Our delivery robot carries food in a plastic basket, and the basket needs a removable lining that protects the goods and keeps them warm. The basket's opening is 543 × 480 mm with 45 mm corners. Its walls lean in by 3° down to a floor 274 mm below the rim, with a 16 mm radius at the foot. On that floor, centred across it but 112 mm forward of its middle, lies a 259 × 356 mm cover whose top is 3.9 mm higher, and twelve screw heads stand almost 3 mm above it.

Leave at least 55 litres up to the rim, and a floor that takes a 400 mm square pizza box. The load is 20 kg. Expect spills and a little rain while the lid is open. Staff lift the lining out by hand to reach the cover. We build 100 robots a year.

The lining has to be soft, insulating and easy to lift out, so I make it as one loose tub of felt, stretched over a block. The block is cheap enough for 100 a year.

At 6 mm the felt is about twice as thick as the screw heads are high, so they bed into it and the cargo does not feel them. Thicker felt would insulate better but take volume. At 6 mm the tub still holds about 61 litres up to the basket's rim.

Its outside follows the basket's 3° walls with about 0.3 mm to spare on each side, so it drops in and pulls out without fasteners. It rests on the cover, which lies under about 40% of its floor. Elsewhere, and for up to 240 mm behind the cover, the felt hangs 4 mm above the basket's floor and sags onto it under load; the basket then carries the goods there. The floor inside is about 502 × 439 mm, which takes the 400 mm box. The top edge stops 10 mm below the basket's rim.

Bare felt soaks up spills and rain, and then it neither keeps food warm nor wipes clean. So the tub has a facing of 0.3 mm waterproof coated fabric, welded at its seams, glued inside the felt and turned over the top edge. Rain that runs down the basket's wall behind that edge can still wet the felt's back; the tub then has to come out to dry.

Fingers cannot get into the 0.3 mm behind the edge, so a loop of 25 mm webbing is sewn to the top edge at each end. It folds down inside, 80 mm long and 3 mm thick, and takes two fingers. Its stitches pierce the facing only in the top 20 mm, well above a spill on the floor.

The part in build123d (millimetres):

```python
"""Liner, as it lies in the robot: x points forward and z = 0 is the ground. The basket's rim is at z = 544 and its floor at z = 270."""

from build123d import *

Z_SEAM = 545.5
GAP = 3
DRAFT = 3
GLUE = 0.1
Z_RIM = Z_SEAM - GAP / 2
Z_DECK = 238
SHEET = 3.04
BEAM_H = 25
Z_BEAM = Z_DECK + SHEET
Z_BASKET = Z_BEAM + BEAM_H
BASKET_X, BASKET_HALF, BASKET_T, BASKET_R, BASKET_FOOT = (-377, 166), 240, 4, 45, 16
COVER_T = 1.9
COVER_LIFT = 2
LINER_T = 6
FACING_T = 0.3  # waterproof coated fabric, glued inside the felt
LOOP_W, LOOP_L, LOOP_T = 25, 80, 3  # doubled webbing
X = Vector(1, 0, 0)
Z = Vector(0, 0, 1)
ORIGIN = Location()
CUT = Mode.SUBTRACT


def facing(point, normal, along=None):
    """A place whose z axis is the normal."""
    return Plane(point, x_dir=along, z_dir=normal).location


def slab(xs, ys, zs, mode=Mode.ADD):
    with Locations(tuple(sum(span) / 2 for span in (xs, ys, zs))):
        Box(*(abs(b - a) for a, b in (xs, ys, zs)), mode=mode)


def rounded(length, width, radius, at=ORIGIN):
    with BuildSketch() as sketch:
        if 2 * radius < min(length, width):
            RectangleRounded(length, width, radius)
        else:
            SlotOverall(max(length, width), min(length, width), rotation=0 if length > width else 90)
    return at * sketch.sketch


def tub(xs, half, radius, z_open, z_shut, foot, lean=DRAFT):
    """A drafted solid from its wide face at z_open to its rounded end at z_shut."""
    way = Z if z_shut > z_open else -Z
    with BuildPart() as part:
        extrude(rounded(xs[1] - xs[0], 2 * half, radius, facing((sum(xs) / 2, 0, z_open), way, X)), abs(z_shut - z_open), taper=lean)
        fillet(part.faces().sort_by(Axis((0, 0, 0), way))[-1].edges(), foot)
    return part.part


def basket_shape(grow=0):
    xs = (BASKET_X[0] - grow, BASKET_X[1] + grow)
    return tub(xs, BASKET_HALF + grow, BASKET_R + grow, Z_RIM, Z_BASKET + BASKET_T - grow, BASKET_FOOT + grow)


def liner_shape(inset=0):
    return Pos(0, 0, COVER_LIFT + COVER_T) * basket_shape(-GLUE - inset)


with BuildPart() as part:
    add(liner_shape())
    add(liner_shape(LINER_T + FACING_T), mode=CUT)
    # The pull loops, folded down against the end walls: a strip from wall to wall, of which the second cut leaves the ends
    slab((BASKET_X[0] + LINER_T, BASKET_X[1] - LINER_T), (-LOOP_W / 2, LOOP_W / 2), (Z_RIM - 10 - LOOP_L, Z_RIM))
    add(liner_shape(LINER_T + FACING_T + LOOP_T), mode=CUT)
    slab((-500, 500), (-400, 400), (Z_RIM - 10, 700), CUT)

result = part.part
```
